Sixty a year, two per machine. On each side of a tilting wrench head, a hanger plate carries the weight and a bolted cheek plate passes it on to the head's posts. This piece ties the two together. Distances are from the machine's centre plane: the hanger's outer face is at 455 mm, and the cheek, 20 mm thick, lies from 598 to 618. The tie's axis is square to both, 142 mm from the wrist axis. The fork that holds the head turns about the wrist between the plates, and a tie up to 90 mm across clears it. Allow 21 kN in any direction across the tie, which is half of a 2.1 t head, doubled for knocks. It stays outdoors.

The load can come from any side as the head tilts, so a round bar suits it best. I take the worst view, that the bar stands out from the hanger alone: 21 kN at the weld on the cheek's outer face, 163 mm out, is 3.4 kN m. A 70 mm bar then sees 102 MPa, comfortable for welded S355, and stays well inside the 90 mm that the fork leaves.

It is sawn to 172 mm from solid bar and faced. The inner end is flat and butts against the hanger, with a fillet weld all round. The outer end passes through the cheek and stands 9 mm proud, which gives the weld a corner to lie in and takes up some error between the two plates. That end has a 4 mm chamfer, so the bar finds its hole in the cheek.

The model, in CadQuery:

```python
"""Tie bar, along z: its inner end, z = 0, lies on the hanger's outer face, 455 mm from the machine's centre plane, and z points outward."""

import cadquery as cq

TIE_BAR_D = 70
TIE_BAR_L = 172

result = (
    cq.Workplane("XY")
    .circle(TIE_BAR_D / 2)
    .extrude(TIE_BAR_L)
    .faces(">Z")
    .chamfer(4)
)
```
